The bow of an underwater vehicle needs a platform for cameras, sonar and lamps. It sits on a 75 mm wide aluminium cross beam. Below, x is measured from the vehicle's centreline to port, and y aft from the beam's middle, in mm.

- M8 threads: stills camera (510, 19.5) and (510, -124.5); sonar (128, -72.5) and (272, -72.5); strobe (178, 41.5) and (322, 41.5); dome camera, from below, (392, 77.5) and (468, 77.5).
- Upright stands, 12.7 × 50 mm at the root, centred at (331.65, -107.5), (-331.65, -107.5) and (-156.35, -92.5).
- 70 mm holes for cable grommets, made for a 12.7 mm panel, at (270, 107.5), (-270, 107.5) and (-84, 127.5).
- The rear faces of the guard tubes are at y = -181, and the guard's feet begin at x = ±655.
- The heaviest unit is 7 kg; lifts reach 3 g. Salt water. 20 a year.

One flat plate can carry everything, because the loads are small: 7 kg at 3 g is about 206 N, close to the beam. What sets the thickness is the fixings. The grommets fit a 12.7 mm panel, and that depth also gives the M8 screws 1.5 diameters of thread, with no nuts to reach from below.

The material is 6061-T6, which welds to the beam and to the stands' roots. The outline and the three 70 mm holes are laser-cut. The eight M8 holes are then drilled and tapped in a jig. The strobe's two holes leave no room for a weld beside them along the beam's aft face: their edges are at y = 41.5 - 4 = 37.5, which is that face. An unbroken fillet would fill their threads, so this weld stops 15 mm short of each hole on both sides. That leaves 1,260 - 2 × (15 + 8 + 15) = 1,184 mm of it, which is plenty for these loads.

The plate is 1,260 mm wide and 350 mm deep. Its front edge stops 9 mm short of the guard tubes, and its ends stay 25 mm inside their feet. The outer corners are cut back at an angle, and the front edge steps back between x = 345 and 450 on both sides. The outline is symmetrical and its corners are rounded to 10 mm.

The part in CadQuery (millimetres):

```python
"""Shelf. x is to port, y aft and z up from its underside; the beam's middle is at y = -347.5."""

import cadquery as cq

PLATE = 12.7
GROMMET = (58, 70, 78, 3)
SHELF_OUTLINE = [(0, -520), (345, -520), (345, -430), (450, -430), (450, -490), (570, -490), (630, -385), (630, -300), (500, -170), (0, -170)]
SHELF_GROMMETS = ((270, -240), (-270, -240), (-84, -220))
SENSOR_SCREW_X = 72
SHELF_UNITS = [("Stills camera", 510, -400, 90), ("Sonar", 200, -420, 0), ("Strobe beacon", 250, -306, 0)]  # the weld along the beam's aft face stops 15 mm short of the strobe's holes
DOME_AT, DOME_FEET = (430, -250), [(-38, -20), (38, -20)]


def mirrored(half):
    """Completes half an outline that starts and ends on the centre line."""
    return [*half[1:-1], *[(-x, y) for x, y in half[-2:0:-1]]]


def seat(x, y, turn=0):
    return cq.Location((x, y, 0), (0, 0, 1), turn)


def pattern(place, points):
    return [(place * cq.Location((x, y, 0))).toTuple()[0][:2] for x, y in points]


SENSOR_FEET = [(-SENSOR_SCREW_X, 0), (SENSOR_SCREW_X, 0)]

holes = pattern(seat(*DOME_AT), DOME_FEET)
for _, *where in SHELF_UNITS:
    holes += pattern(seat(*where), SENSOR_FEET)

result = (
    cq.Workplane("XY")
    .polyline(mirrored(SHELF_OUTLINE))
    .close()
    .extrude(PLATE)
    .edges("|Z")
    .fillet(10)
    .faces(">Z")
    .workplane(origin=(0, 0, PLATE))
    .pushPoints(holes)
    .hole(8)
    .faces(">Z")
    .workplane(origin=(0, 0, PLATE))
    .pushPoints(SHELF_GROMMETS)
    .hole(GROMMET[1])
)
```
